Upper half of the cage that protects a quadrotor's computer. Datum: the cage's middle, z = 0 on the lower half's rim, ports toward −y, mm.

- Lower half: a 2.6 high step, 103 × 91, with corner pockets 5.1 × 5.9 centred on (±49.2, ±42.8). There 2.2 mm tapping screws come up 6 above the rim.
- Computer: ports along −y up to z = 22.5; a 58 × 40 fan and heat sink centred on (−3, 10) up to z = 34. It gives off up to 25 W.
- Camera sockets lie near the −x side, at y = 0 and 19; their ribbons leave on that side.
- Two straps, 16 and 14 wide, cross the top and press on it.
- Rotor discs of 139.7 radius turn about (±159, ±159).
- Yearly number: ten.

This part should be mostly openings: ports in front, air for the fan, ribbons at the side. So it is a frame of four corner posts, 4.6 × 5.4 mm, under a band 11 mm high with 3 mm walls. I print it in PETG on its back, with supports. The beads then run along the slender posts; printed upright, the posts would be stacks of tiny layers that snap.

It is 45 mm high. The roof's underside lies at 42.6 mm, which leaves 8.6 mm over the fan, and the roof covers only the right half, so air also comes straight in from above. The −x side has a partial wall, which starts 14 mm up, so ribbons can leave under it. Usual camera ribbons are about 12 or 16 mm wide. The wall's 16 × 8 mm slot also passes the 12 mm ones on edge, but leaves the 16 mm ones no play, so those go under the wall; the 7 × 4 mm window beside it is too small for either.

Each post has a 1.9 mm pilot hole 8 mm deep, so the tapping screws cut their own thread for 6 mm. At 103 × 91 mm the corners clear the rotor discs by about 17 mm.

The model, in FreeCAD:

```python
"""Cage top."""

import FreeCAD as App
import Part
from FreeCAD import Vector
import math

CAGE_L, CAGE_W, CAGE_H, CAGE_BAND, CAGE_WALL = 103, 91, 45, 11, 3
CAGE_POST, CAGE_PILOT_D = (4.6, 5.4), 1.9
CAGE_SCREWS = [(x * (CAGE_L - CAGE_POST[0]) / 2, y * (CAGE_W - CAGE_POST[1]) / 2) for x in (1, -1) for y in (1, -1)]

x, y, band, roof = CAGE_L / 2, CAGE_W / 2, CAGE_H - CAGE_BAND, CAGE_H - 2.4
opening = x - CAGE_POST[0]

cage = Part.makeBox(CAGE_L, CAGE_W, CAGE_BAND, Vector(-x, -y, band))
cage = cage.cut(Part.makeBox(CAGE_L - 2 * CAGE_WALL, CAGE_W - 2 * CAGE_WALL, CAGE_BAND,
                             Vector(-x + CAGE_WALL, -y + CAGE_WALL, band)))
parts = [
    Part.makeBox(12, 12, CAGE_BAND, Vector(-x, y - 12, band)),
    Part.makeBox(12, 12, CAGE_BAND, Vector(x - 12, y - 12, band)),
    Part.makeBox(2, 8, CAGE_BAND, Vector(-x + 17, y - 8, band)),
]
for px, py in CAGE_SCREWS:
    parts.append(Part.makeBox(CAGE_POST[0], CAGE_POST[1], CAGE_H,
                              Vector(px - CAGE_POST[0] / 2, py - CAGE_POST[1] / 2, 0)))

top = Part.makeBox(x, CAGE_W, CAGE_H - roof, Vector(0, -y, roof))
slot = Part.makeBox(7, 50, CAGE_H - roof, Vector(39, -18, roof))
slot = slot.makeFillet(1, [e for e in slot.Edges if e.BoundBox.ZLength > 1])
parts.append(top.cut(slot))

# the front's arch on the left and its notch on the right
corner = Vector(-opening, -y, band)
low = Vector(-opening, -y, band - 14)
high = Vector(-opening + 14, -y, band)
middle = Vector(-opening + 14 - 14 * math.sqrt(0.5), -y, band - 14 + 14 * math.sqrt(0.5))
arch = Part.Wire([
    Part.LineSegment(corner, low).toShape(),
    Part.Arc(low, middle, high).toShape(),
    Part.LineSegment(high, corner).toShape(),
])
parts.append(Part.Face(arch).extrude(Vector(0, CAGE_WALL, 0)))
cage = cage.multiFuse(parts).removeSplitter()
cage = cage.cut(Part.makeBox(opening - 29, CAGE_WALL, roof - band, Vector(29, -y, band)))

# the left wall, with a slot for camera ribbons and a smaller window
points = [Vector(-x, py, pz) for py, pz in [(2, band), (12, 14), (y, 14), (y, band), (2, band)]]
wall = Part.Face(Part.makePolygon(points)).extrude(Vector(CAGE_WALL, 0, 0))
a, b = Vector(-x, 16, 21), Vector(-x, 16, 29)
c, d = Vector(-x, 24, 29), Vector(-x, 24, 21)
ribbon = Part.Wire([
    Part.LineSegment(a, b).toShape(),
    Part.Arc(b, Vector(-x, 20, 33), c).toShape(),
    Part.LineSegment(c, d).toShape(),
    Part.Arc(d, Vector(-x, 20, 17), a).toShape(),
])
wall = wall.cut(Part.Face(ribbon).extrude(Vector(CAGE_WALL, 0, 0)))
wall = wall.cut(Part.makeBox(CAGE_WALL, 7, 4, Vector(-x, 29.5, 27)))
cage = cage.fuse(wall).removeSplitter()

for px, py in [(x - 6.5, y - 6.5), (-x + 6.5, y - 6.5), (x - 8.5, -y + 12)]:
    cage = cage.cut(Part.makeBox(7, 7, CAGE_BAND, Vector(px - 3.5, py - 3.5, band)))
for px, py in [(12, -30), (21, -8)]:
    cage = cage.cut(Part.makeCylinder(1, CAGE_BAND, Vector(px, py, band)))
for px, py in CAGE_SCREWS:
    cage = cage.cut(Part.makeCylinder(CAGE_PILOT_D / 2, 8, Vector(px, py, 0)))

result = cage.removeSplitter()
Part.show(result)
```
